Hull of a pushing robot that fights indoors, either way up; 60 a year. Datum: axle's middle; x rearward, y across, z up, mm.

- Servos from both sides: case 22.8×12.2, centred x -5.3, ears on y ±32, reaching 15.9 inward. Ear screws end at y ±24.5: tapping 2 mm at x -19.2, M2 with nut (4 across flats, 1.6 thick) at x 8.6. Leads 3.6 square, x 6.1.
- Lid, from behind: 59.6×15.6, inner face x 10, long edges bevelled 0.6. Lugs y ±24.2 to ±27.9, z -6 to 2.5, forward to x 6.4. Must refuse to enter upside down.
- Board 40×28.5×1: rear x 1.5, underside z -2.5. Micro-B plug from below at (-16.8, -10); heat around (-13, 3.5). Cell socket above, y -4 to 8, to x -6.6, z 0.5.
- Cell 28×26×6: front x -24.9, underside z 1.3; swells 0.5.
- Lip at x -64. In use it rests on the floor, which tilts the hull and these axes 33°, lip down.
- Blows: 100 N on either ramp, 20 N on the lip.

Everything loads from the sides or the rear, so the hull is one PLA print, standing on its open end. Walls and ribs then rise upright, and the servo windows are short bridges.

The lid needs a 60 × 16 mm opening. With 2 mm walls, that makes the hull 64 × 20 mm. The wedge starts at x -25, so the cell stays under flat roof, against a 2 mm bulkhead.

Two 2.7 mm ribs, 26 mm apart, fit between the servos and tie roof to floor. A 100 N blow gives about F/t² = 25 MPa in the 2 mm plate. The ribs also hold the board in grooves and carry the cell's shelf, which is notched for the socket. The pocket is 6.7 mm high for swelling.

The side walls and the cheeks inside them give the front screws 7.5 mm of thread. Hexagon seats hold the rear nuts. A 45° ramp seats the lid's bevel and blocks its long lugs if it is upside down. The floor has a plug window and five vents.

The part in CadQuery (millimetres):

```python
"""Body."""

import math
import cadquery as cq

BODY_W = 64
BODY_T = 20
BODY_REAR = 11.5  # open end, behind the axle
SHOULDER = 25  # where the wedge begins, before the axle
LIP = 64  # lip, before the axle
LIP_T = 0.6  # land of the lip, one bead wide
WALL = 2
NOSE = 47  # end of the hollow
CHEEK_Y = 24.2  # inner face of the servo seats and of the lid's lugs, 0.3 past the screws' tips
CHEEK_FRONT = 23
RIB_IN, RIB_OUT, RIB_TIP = 13, 15.7, -0.5  # ribs from floor to roof, and the tip of their V-shaped rear edge
GROOVE_GAP, GROOVE_SIDE = 0.5, 0.25  # play of the board in the ribs' grooves: in height, and a side
SHELF_Z, SHELF_T, SHELF_REAR = 1.3, 1.2, -3  # floor of the cell's pocket, with 0.7 over the cell for it to swell
POCKET_FRONT, POCKET_GAP = 24.9, 0.5  # its end before the axle, and the play a side of the cell
USB_WINDOW, USB_RECESS = (9.2, 4.2), (12.6, 9, 1)  # in the floor, for the shell and the grip of a micro-B plug
VENTS, VENT_L, VENT_W, VENT_PITCH, VENT_AT = 5, 16, 1.5, 3.5, (-13, 3.5)  # in the floor, under the converters
SLIDE_GAP = 0.2  # play a side between a print and what slides into it
WINDOW_L, WINDOW_W = 23.5, 12.8  # window of a 9 g servo
WINDOW_CORNER = 0.7  # shortens the span that the printer bridges
LEAD_NOTCH = 3.6  # lets a servo's lead through the wall
LEAD_IN = 0.4
PILOT_D, CLEAR_D = 1.6, 2.3  # for 2 mm screws
NUT_FLATS, NUT_T = 4, 1.6  # ISO 4032 M2
NUT_GAP = 0.05  # a push fit a side in the hexagon seats, so that the nuts' corners catch
LID_IN = 10
LID_BEVEL = 0.6  # lead-in, and seat on the body's ramps
SERVO_L = 22.8
SERVO_HOLES = 27.8
SERVO_AXIS = 6.1
CELL_W = 26
BOARD_L = 40
BOARD_W = 28.5
BOARD_T = 1
BOARD_REAR, BOARD_Z = 1.5, -2.5
USB_AT = (-16.8, -10)
WEDGE = math.atan((BODY_T - LIP_T) / 2 / (LIP - SHOULDER))  # half the included angle
BAY_W, BAY_T = BODY_W - 2 * WALL, BODY_T - 2 * WALL
SERVO_MID = SERVO_AXIS - SERVO_L / 2
EAR_FRONT_X, EAR_REAR_X = SERVO_MID - SERVO_HOLES / 2, SERVO_MID + SERVO_HOLES / 2
WINDOW_FRONT, WINDOW_REAR = SERVO_MID - WINDOW_L / 2, SERVO_MID + WINDOW_L / 2
BOARD_FRONT = BOARD_REAR - BOARD_L
BOARD_TOP = BOARD_Z + BOARD_T
ON_BASE = (True, True, False)
FROM_FRONT = (False, True, False)


def both_sides(half):
    """A symmetric outline from the corners of its upper half."""
    return [*half, *[(x, -z) for x, z in reversed(half)]]


def side_plane(y):
    """Workplane in x and z; it extrudes toward -y."""
    return cq.Workplane("XZ", origin=(0, y, 0))


bay, floor = BAY_T / 2, -BAY_T / 2
knee = SHOULDER - WALL * math.tan(WEDGE / 2)
hollow = [(BODY_REAR, bay), (-knee, bay), (-NOSE, bay - (NOSE - knee) * math.tan(WEDGE))]
ramp = LID_IN + LID_BEVEL + SLIDE_GAP  # foot of the 45 degree ramps that seat the lid

# wedge, hollow and open at the rear
body = (
    cq.Workplane("XZ")
    .polyline(both_sides([(BODY_REAR, BODY_T / 2), (-SHOULDER, BODY_T / 2), (-LIP, LIP_T / 2)]))
    .close()
    .extrude(BODY_W / 2, both=True)
)
body = body.cut(cq.Workplane("XZ").polyline(both_sides(hollow)).close().extrude(BAY_W / 2, both=True))
body = body.newObject(body.faces(">X").val().innerWires()).edges().chamfer(LEAD_IN)

# a cheek inside each side wall seats the servo and takes its front screw; its upper ramp runs on, and stops a lid that is upside down
cheek = [
    (ramp, bay),
    (-CHEEK_FRONT, bay),
    (-CHEEK_FRONT, floor),
    (ramp, floor),
    (ramp - bay + WINDOW_W / 2, -WINDOW_W / 2),
    (WINDOW_REAR, -WINDOW_W / 2),
    (WINDOW_REAR, bay - ramp + WINDOW_REAR),
]
for y in (BAY_W / 2, -CHEEK_Y):
    body = body.union(side_plane(y).polyline(cheek).close().extrude(BAY_W / 2 - CHEEK_Y))

# seats that keep the rear screws' nuts against the side walls
for side in (-1, 1):
    wall, top = side * BAY_W / 2, side * (BAY_W / 2 - NUT_T)
    body = body.union(
        cq.Workplane("XY")
        .polyline([(WINDOW_REAR, wall), (LID_IN - SLIDE_GAP, wall), (LID_IN - SLIDE_GAP - NUT_T, top), (WINDOW_REAR, top)])
        .close()
        .extrude(WINDOW_W / 2, both=True)
    )
nut_r = (NUT_FLATS / 2 + NUT_GAP) / math.cos(math.pi / 6)  # to a corner
nut = [
    (EAR_REAR_X + nut_r * math.cos(math.radians(a)), nut_r * math.sin(math.radians(a)))
    for a in range(30, 390, 60)
]
body = body.cut(cq.Workplane("XZ").polyline(nut).close().extrude(BAY_W / 2, both=True))

# servo windows
window = [
    (WINDOW_REAR, WINDOW_W / 2),
    (WINDOW_FRONT + WINDOW_CORNER, WINDOW_W / 2),
    (WINDOW_FRONT, WINDOW_W / 2 - WINDOW_CORNER),
]
body = body.cut(cq.Workplane("XZ").polyline(both_sides(window)).close().extrude(BODY_W / 2, both=True))
body = (
    body.edges("<Y or >Y")
    .filter(lambda e: abs(e.Center().z) < bay and abs(e.Center().x - SERVO_MID) < WINDOW_L / 2 + 0.01)
    .chamfer(LEAD_IN)
)

# notches for the leads run into the rear screws' holes
for y in (BODY_W / 2, NUT_T - BAY_W / 2):
    body = body.cut(side_plane(y).center(EAR_REAR_X, 0).circle(CLEAR_D / 2).extrude(WALL + NUT_T))
    body = body.cut(side_plane(y).center(SERVO_AXIS, 0).rect(LEAD_NOTCH, LEAD_NOTCH).extrude(WALL + NUT_T))
body = body.cut(cq.Workplane("XZ").center(EAR_FRONT_X, 0).circle(PILOT_D / 2).extrude(BODY_W / 2, both=True))

# two ribs tie roof to floor, out to the nose; their V leads the board into its grooves
vee = [
    (RIB_TIP, BOARD_Z + BOARD_T / 2),
    (RIB_TIP + BODY_T, BOARD_Z - BODY_T),
    (RIB_TIP + BODY_T, BOARD_TOP + BODY_T),
]
for y in (RIB_OUT, -RIB_IN):
    rib = side_plane(y).polyline(both_sides(hollow)).close().extrude(RIB_OUT - RIB_IN)
    body = body.union(rib.cut(side_plane(y).polyline(vee).close().extrude(RIB_OUT - RIB_IN)))
body = body.cut(
    cq.Workplane("XY", origin=(BOARD_FRONT - SLIDE_GAP, 0, BOARD_Z))
    .box(BOARD_L, BOARD_W + 2 * GROOVE_SIDE, BOARD_T + GROOVE_GAP, centered=FROM_FRONT)
)

# the cell's pocket lies behind the wedge: a shelf, notched for the cell's socket, and a bulkhead under the shoulder
body = body.union(
    cq.Workplane("XY", origin=(0, 0, SHELF_Z))
    .polyline([(SHELF_REAR - RIB_IN, 0), *both_sides([(SHELF_REAR, RIB_IN), (-POCKET_FRONT - WALL, RIB_IN)])])
    .close()
    .extrude(-SHELF_T)
)
body = body.union(
    cq.Workplane("XY", origin=(-POCKET_FRONT - WALL, 0, SHELF_Z))
    .box(2 * WALL, 2 * RIB_IN, bay - SHELF_Z, centered=FROM_FRONT)
)
body = body.cut(
    cq.Workplane("XY", origin=(-POCKET_FRONT, 0, SHELF_Z))
    .box(POCKET_FRONT + LID_IN, CELL_W + 2 * POCKET_GAP, bay - SHELF_Z, centered=FROM_FRONT)
)

# the USB socket ends above the floor; only its plug passes this window
usb = cq.Workplane("XY", origin=(*USB_AT, -BODY_T / 2))
body = body.cut(usb.box(*USB_WINDOW, WALL, centered=ON_BASE, combine=False))
body = body.cut(usb.box(*USB_RECESS, centered=ON_BASE, combine=False))

# vents run uphill, so that air comes in at their lower ends and leaves at their upper ones
body = body.cut(
    cq.Workplane("XY", origin=(*VENT_AT, floor))
    .rarray(VENT_PITCH, VENT_PITCH, 1, VENTS)
    .slot2D(VENT_L, VENT_W)
    .extrude(-WALL)
)

result = body
```
